- Where a servo's lead leaves its case, this part closes the gap against dust and keeps the lead off the plastic edge.
- Opening: 6.0 wide, 3.2 high, in a wall 1.2 thick. Half of it is in each of two shells, which close on the part from above and below.
- Lead: a flat ribbon of three cores, each 1.4 across, so 4.2x1.4, leaving square to the wall at the middle of the opening.
- Outside, 10 mm is free for the part and the bend of the lead, measured from the wall.
- The lead is flexed and tugged in handling.
- No glue or extra fastener in assembly.
- 50,000 a year.

Because the shells close on it, the boot can be held and sealed by squeeze alone. It is moulded in NBR rubber, which yields to the opening and to the ribbon.

The part in the wall is 6.4 x 3.6, which is 0.4 more than the opening each way. Closing the shells presses it tight and also squeezes the ribbon, which runs through a slot of its own size, 4.2 x 1.4. A flange 0.8 thick on each side of the wall overlaps the opening by 0.8 all round, so a tug can't pull the boot through.

Outside, a tapered nose 2.6 long supports the ribbon where it starts to bend. With the flange, the boot stands 3.4 out of the wall, which leaves 6.6 of the 10 mm for the lead to bend.

The model, in build123d:

```python
"""Cable boot. Along z from the inside of the case's wall."""

from build123d import *

UP = (Align.CENTER, Align.CENTER, Align.MIN)
CASE_W = 20.1
WALL = 1.2
LEAD_IN = 0.3
CORE_D = 1.4
NOTCH_W, NOTCH_H, BOOT_FLANGE, BOOT_NOSE_L = 6.0, 3.2, 0.8, 2.6
BOOT_SQUEEZE = 0.4  # the notch takes 18% off the rubber, which grips the lead

with BuildPart() as boot:
    with BuildSketch(Plane.XY, Plane.XY.offset(WALL + BOOT_FLANGE)):
        RectangleRounded(NOTCH_W + 2 * BOOT_FLANGE, NOTCH_H + 2 * BOOT_FLANGE, BOOT_FLANGE)
    extrude(amount=-BOOT_FLANGE)
    Box(NOTCH_W + BOOT_SQUEEZE, NOTCH_H + BOOT_SQUEEZE, WALL, align=UP)
    with BuildSketch(Plane.XY.offset(WALL + BOOT_FLANGE)):
        RectangleRounded(NOTCH_W + LEAD_IN, NOTCH_H + LEAD_IN, BOOT_FLANGE)
    extrude(amount=BOOT_NOSE_L, taper=4)
    with BuildSketch():
        SlotOverall(3 * CORE_D, CORE_D)
    extrude(amount=CASE_W, both=True, mode=Mode.SUBTRACT)

result = boot.part
```
